A hydraulic ram lifts the carriage of a pallet truck through a single cross pin. Design that pin; 300 are needed a year.

Datum: the middle of the joint, on the pin's axis.

- Ram eye: 31 mm wide, centred, with a reamed 20 mm bore.
- Two carriage lugs: 12 mm thick, inner faces 16 mm and outer faces 28 mm from the middle, with 20 mm bores reamed in line. After welding, the outer faces may stand up to 1.5 mm farther apart in all.
- Load: up to 20 kN across the pin, several hundred lifts a day. The joint turns only by the small errors of the guides.
- It must go in from one side by hand and come out again for service.
- There is 70 mm of free room beyond each lug.

At 20 kN the two shear planes see 20,000 / (2 × 313) = 32 MPa, which is little. Bending decides the material. Between the middle of a lug and the middle of half the eye the lever is 14.25 mm, so the moment is 10 kN × 14.25 mm = 143 N m. On a 20 mm pin that gives about 180 MPa, repeated at every lift. Quenched and tempered 42CrMo4 carries this with a good margin. The surface is induction hardened and ground, so the small movements don't wear it.

The diameter is 19.96 mm, which slides by hand into reamed 20 mm bores. Chamfers of 1 mm lead it in.

Standard circlips hold both ends, so either can be taken off. Their grooves start 0.8 mm outside the nominal lug faces, which takes up the spread after welding. The pin is 66 mm long, with 2.9 mm of steel beyond each groove.

The model, in CadQuery:

```python
"""Short pin."""

import cadquery as cq

PIN_D = 20
PLAY = 0.04
LUG_Y = 22
LUG_T = 12
SHORT_GRIP = 2 * LUG_Y + LUG_T


def turned(profile):
    """A part revolved about z from corners (diameter, height)."""
    return (
        cq.Workplane("XZ")
        .polyline([(d / 2, z) for d, z in profile])
        .close()
        .revolve(360, (0, 0, 0), (0, 1, 0))
    )


CLIP_GROOVE = (19, 1.3)
PIN_END, END_PLAY = 5, 0.8  # the play at each circlip takes up the spread of a welded clevis


def pin_profile(grip):
    """From the middle to one end."""
    d, groove, end = PIN_D - PLAY, grip / 2 + END_PLAY, grip / 2 + PIN_END
    return [
        (d, groove),
        (CLIP_GROOVE[0], groove),
        (CLIP_GROOVE[0], groove + CLIP_GROOVE[1]),
        (d, groove + CLIP_GROOVE[1]),
        (d, end - 1),
        (d - 2, end),
        (0, end),
    ]


def make_pin(grip):
    half = pin_profile(grip)
    return turned([*half, *((d, -z) for d, z in half[::-1])])


result = make_pin(SHORT_GRIP)
```
